Under a mower's deck a fingered ring slides to and fro to scrape off clippings. This part holds it up and shields the blade motor's shaft. Datum: blade axis at the cutting edges; z up, mm.
- An aluminium motor plate, 84 across, has its underside at z = 33. This part clamps it against the deck.
- Three 3.5 × 16 screws come from above on a radius of 34, at 0°, 120° and 240°, and end at z = 24.4.
- The ring's underside runs at z = 29.9. Its opening is a slot with end radii of 42.3 and 9.7 of travel.
- A hub, 28 across, passes down the middle, with a collar 38 across from z = 25.2 to 27.2. Hub and collar are fitted first.
- The blade sweeps up to z = 12.
- Thrown grass, grit and water; the motor's torque of 0.25 N·m passes through the clamp.
- 20,000 pieces a year.

The ring slides on this part in wet grit, so it is moulded in acetal, which slides well and takes up little water. The torque is small: 0.25 N·m at a radius of 34 mm is 7 N.

A flange with a radius of 53 mm carries the ring at z = 29.9. Inside it a round wall, 0.25 mm smaller than the ring's opening, guides the ring. The wall's top and the three screw bosses end at z = 33 and clamp the motor plate.

The section steps down toward the middle. At the screws it drops to z = 20.5, which gives room for pilots 11 mm deep. Round the hub it forms a cup down to z = 14.5, 2.5 mm above the blade. The cup's 31 mm hole passes the hub but is narrower than the collar, so grass has no straight way up to the shaft.

The flange and the floors of step and cup are 2.4 mm thick; the sloping sides are 2.7 mm at the step and 2.8 mm at the cup. The flange also has two small slots, and a short tab stands beside the cup.

The model, in CadQuery:

```python
"""Cleaner retainer."""

from math import radians, tan
import cadquery as cq

THIN = 2.4  # wall thickness
DRAFT = 0.5
LEAD_IN = 0.4
PILOT = {2.9: 2.3, 3.5: 2.8, 4.2: 3.3}
BOSS = {2.9: 6.2, 3.5: 7.4, 4.2: 8.6}
CEILING = 35
MOTOR_PLATE = (84, 2)  # diameter and thickness
CAP_SCREW_R = 34
CAP_SCREWS = (0, 120, 240)
HUB_R = 14
RETAINER_R, RETAINER_Z, RETAINER_CUP = 53, 27.5, (27, 14.5)  # cup: radius, lower end
RING_R = (42.3, 66)


def slope(angle=DRAFT):
    return tan(radians(angle))


def turned(profile, origin=(0, 0, 0)):
    """A profile (radius, z) revolved about the vertical through the origin."""
    return cq.Workplane("XZ", origin=origin).polyline(profile).close().revolve(360, (0, 0, 0), (0, 1, 0))


def retainer_form(inset=0.0):
    """The moulding as a solid that runs on up through the deck."""
    cup_r, low = RETAINER_CUP
    cup_corner = (cup_r - inset, low + inset)
    step_corner = (cup_r + 12 - inset, low + 6 + inset)
    points = [
        (0, low + inset),
        cup_corner,
        (cup_r + 1 - inset, low + 6 + inset),
        step_corner,
        (cup_r + 13 - inset, RETAINER_Z + inset),
        (RETAINER_R + inset, RETAINER_Z + inset),
        (RETAINER_R + inset, CEILING + 5),
        (0, CEILING + 5),
    ]
    profile = (
        cq.Sketch()
        .polygon([*points, points[0]])
        .vertices(cq.selectors.NearestToPointSelector((*cup_corner, 0)))
        .fillet(3 - inset)
        .reset()
        .vertices(cq.selectors.NearestToPointSelector((*step_corner, 0)))
        .fillet(2.6 - inset)
        .reset()
    )
    return cq.Workplane("XZ").placeSketch(profile).revolve(360, (0, 0, 0), (0, 1, 0))


def make_retainer():
    (cup_r, low), top = RETAINER_CUP, CEILING - MOTOR_PLATE[1]
    screw = (CAP_SCREW_R, 0, top)

    # a boss widens from its free end down to the wall
    boss_r = BOSS[3.5] / 2
    post = turned([(0, 0), (boss_r, 0), (boss_r + 20 * slope(), -20), (0, -20)], screw)
    cavity = retainer_form(THIN)
    for a in CAP_SCREWS:
        cavity = cavity.cut(post.rotate((0, 0, 0), (0, 0, 1), a))

    retainer = (
        retainer_form()
        .cut(cavity)
        .cut(cq.Workplane("XY", origin=(0, 0, top)).rect(120, 120).extrude(60 - top))
        .cut(cq.Workplane("XY", origin=(0, 0, low - 1)).circle(HUB_R + 1.5).extrude(5))
    )

    ring = turned([
        (RING_R[0] - 2.4, RETAINER_Z + 1),
        (RING_R[0] - 0.25, RETAINER_Z + 1),
        (RING_R[0] - 0.3, top),
        (RING_R[0] - 2.3, top),
    ])
    retainer = retainer.union(ring)

    y0, y1 = cup_r + 4, RETAINER_R - 6
    rib = (
        cq.Workplane("XY", origin=(0, (y0 + y1) / 2, RETAINER_Z + 1))
        .rect(3, y1 - y0)
        .extrude(low + 3 - (RETAINER_Z + 1), taper=DRAFT)
        .cut(retainer_form(THIN / 2))
        .rotate((0, 0, 0), (0, 0, 1), 10)
    )
    retainer = retainer.union(rib)

    slot = (
        cq.Workplane("XY", origin=(cup_r + 19, 0, RETAINER_Z - 1))
        .rect(4, 8)
        .extrude(THIN + 2)
    )
    for a in (55, 145):
        retainer = retainer.cut(slot.rotate((0, 0, 0), (0, 0, 1), a))

    # the cored hole for a thread-forming screw, with a lead-in
    r, depth = (PILOT[3.5] + 0.1) / 2, 11
    pilot = turned(
        [(0, 0), (r + LEAD_IN, 0), (r, -LEAD_IN), (r - depth * slope(), -depth), (0, -depth)],
        screw,
    )
    for a in CAP_SCREWS:
        retainer = retainer.cut(pilot.rotate((0, 0, 0), (0, 0, 1), a))
    return retainer


result = make_retainer()
```
